A rotary evaporator's drive head turns a flask through a hollow hub. This part closes the head's flask end and hangs the head on its stand. Origin: hub axis, at the motor plate's face; x toward the motor, y up, z toward the flask.

- Motor plate: 147 × 84 mm, rounded 42 mm about the hub; M4 screws at x 28 and 96, y ±33.
- Pulleys reach z 14; the 5 mm motor shaft, at x 77.6, z 17.
- Hub: 42 mm, passing through. A 51 mm ring turns round it from z 26.
- Hinge pin: 6 mm, along x at y 34.5, z 34.5, in a fork 50.4 mm wide (x 41.8 to 92.2), 7 mm deep behind the pin.
- Tilt nut: 12 × 28 mm barrel along x, centred at x 80, y −14, z 30. Its spindle's end, 11.5 mm across, swings into the head.
- Hub lock: sprung 5 mm button below the hub, sliding along y at x 0, z 19.5. A 2 × 10 mm spring pin along z, at x 2.8, y −29, keeps it in; its 6.5 mm spring bears on this part.
- Loads: head 60 N; nut 300 N.
- 800 yearly.

A cover with eyes on its face suits casting: one A356 piece from a gravity die, with 4 mm walls and 2° of draft. Seats and bores are machined.

The tray is 19 mm deep, so its inner face clears the pulleys by 1 mm. The motor shaft reaches further, into an 8 mm hole. A 44 mm opening passes the hub.

The hinge eyes are 8 mm wide and 50 mm over their outer faces, 0.2 mm a side inside the fork. Taken at the hub, the head's weight puts 60 × 88 / 42 = 126 N on the nearer eye, hence the wide spread. Their 5.7 mm radius clears the fork's floor.

Two more eyes, 14 mm apart, hold the tilt nut and let the spindle pass between. A slot in the face takes its end.

The lock button's axis lies just above the face, so a rib guides it. The rib stops 1.5 mm short of the turning ring.

Four 13 mm bosses are tapped M4. Powder coat covers the rest.

The model, in CadQuery:

```python
"""Carrier. z = 0 lies 25 mm from the motor plate's face, toward the flask."""

from math import radians, tan
import cadquery as cq

CAST_WALL = 4
DIE_DRAFT = 2
DRIVE_R = 42
DRIVE_BACK = 105
CARRIER_RIM = -25
CARRIER_FACE = -6
DRIVE_SCREWS, BOSS_D, MOTOR_X = [(x, y) for x in (28, 96) for y in (-33, 33)], 13, 77.6  # for a belt of 267
LOCK_Z = -5.5
LOCK_D = 5
LOCK_RIB_TOP = -0.5
RETAINER_AT = (2.8, -29)
HINGE_AT, NUT_AT, SPINDLE_Y = (34.5, 9.5), (-14, 5), 80
BARREL_D = 12
BARREL_L = 28
LUGS_Y = (42, 92)
X, Y, Z = cq.Vector(1, 0, 0), cq.Vector(0, 1, 0), cq.Vector(0, 0, 1)
PITCH = 0.7  # M4


def bore(at, along, d, depth):
    """A drill with its conical point, starting 1 above the mouth of the hole."""
    r = d / 2
    drill = (
        cq.Workplane("XZ")
        .polyline([(0, -1), (r, -1), (r, depth), (0, depth + 0.6 * r)])
        .close()
        .revolve(360, (0, 0, 0), (0, 1, 0))
    )
    return drill.val().moved(cq.Plane(origin=at, normal=along).location)


def drive_plan(inset=0):
    r, back, corner = DRIVE_R - inset, DRIVE_BACK - inset, 12 - inset
    return (
        cq.Workplane("XY", origin=(0, 0, CARRIER_RIM))
        .moveTo(0, r)
        .threePointArc((-r, 0), (0, -r))
        .lineTo(back - corner, -r)
        .tangentArcPoint((corner, corner))
        .lineTo(back, r - corner)
        .tangentArcPoint((-corner, corner))
        .close()
    )


def lug(at, r, x0, x1):
    """An eye on the carrier's face, drafted all round."""
    (y, z), root = at, CARRIER_FACE - 3
    foot = r + (z - root) * tan(radians(DIE_DRAFT))
    eye = (
        cq.Workplane("YZ", origin=(x0, 0, 0))
        .moveTo(y - foot, root)
        .lineTo(y + foot, root)
        .lineTo(y + r, z + 0.2)
        .threePointArc((y, z + r), (y - r, z + 0.2))
        .close()
        .extrude(x1 - x0)
    )
    draft = (
        cq.Workplane("XY", origin=((x0 + x1) / 2, y, root))
        .rect(x1 - x0, 40)
        .extrude(z + r + 1 - root, taper=DIE_DRAFT)
    )
    return eye.intersect(draft)


def carrier_body(inset):
    return (
        drive_plan(inset)
        .extrude(CARRIER_FACE - inset - CARRIER_RIM, taper=DIE_DRAFT)
        .faces(">Z")
        .edges()
        .fillet(2)
    )


def carrier_casting():
    casting = carrier_body(0).cut(carrier_body(CAST_WALL))

    boss = cq.Solid.makeCone(
        BOSS_D / 2, (BOSS_D + 1.2) / 2, CARRIER_FACE - 2.5 - CARRIER_RIM, cq.Vector(0, 0, CARRIER_RIM)
    )
    for x, y in DRIVE_SCREWS:
        casting = casting.union(boss.translate(cq.Vector(x, y, 0)))

    for x0, x1 in ((LUGS_Y[0] - 1.5, LUGS_Y[0] + 8), (LUGS_Y[1] - 8, LUGS_Y[1] + 1.5)):
        casting = casting.union(lug(HINGE_AT, 5.7, x0, x1))
    for x0 in (SPINDLE_Y - BARREL_L / 2 - 0.5, SPINDLE_Y + 7):
        casting = casting.union(lug(NUT_AT, 8.5, x0, x0 + 7.5))

    lock_rib = (
        cq.Workplane("XY", origin=(0, -36.25, CARRIER_FACE - 3))
        .rect(14, 27.5)
        .extrude(LOCK_RIB_TOP - (CARRIER_FACE - 3), taper=DIE_DRAFT)
        .faces(">Z")
        .edges()
        .fillet(2)
        .intersect(drive_plan().extrude(-CARRIER_RIM, taper=DIE_DRAFT))
    )
    casting = casting.union(lock_rib)

    opening = cq.Solid.makeCone(44.4 / 2, 44 / 2, 5, cq.Vector(0, 0, CARRIER_FACE - 4.5))
    window = (
        cq.Workplane("XY", origin=(SPINDLE_Y, -24.75, CARRIER_FACE - 4.5))
        .placeSketch(cq.Sketch().rect(13.8, 21.5).vertices().fillet(3))
        .extrude(5, taper=DIE_DRAFT)
    )
    return casting.cut(opening).cut(window)


LOCK_FACE = DRIVE_R - (LOCK_Z - CARRIER_RIM) * tan(radians(DIE_DRAFT))
CARRIER_HOLES = [
    *(bore((x, y, CARRIER_RIM), Z, 4 - PITCH, 10.5 + 3 * PITCH) for x, y in DRIVE_SCREWS),
    bore((LUGS_Y[0], *HINGE_AT), X, 6.05, 51),
    bore((SPINDLE_Y + BARREL_L / 2 + 0.5, *NUT_AT), -X, BARREL_D + 0.02, BARREL_L + 2),
    bore((MOTOR_X, 0, CARRIER_FACE), -Z, 8, 5),  # clears the motor's shaft
    bore((*RETAINER_AT, LOCK_RIB_TOP), -Z, 2, 11),
    *(bore((0, -LOCK_FACE, LOCK_Z), Y, d, depth) for d, depth in ((7, 5), (LOCK_D + 0.1, 21))),
]

part = carrier_casting()
for x0 in (LUGS_Y[0] - 5, LUGS_Y[1]):
    part = part.cut(
        cq.Workplane("XY", origin=(x0, HINGE_AT[0] - 8, CARRIER_FACE))
        .box(5, 50 - (HINGE_AT[0] - 8), 20 - CARRIER_FACE, centered=False)
    )
for hole in CARRIER_HOLES:
    part = part.cut(hole)

threads = (
    cq.Workplane("XY", origin=(0, 0, CARRIER_RIM - 1))
    .pushPoints(DRIVE_SCREWS)
    .circle(4 / 2)
    .extrude(1 + 10.5)
)

result = part.cut(threads)
```
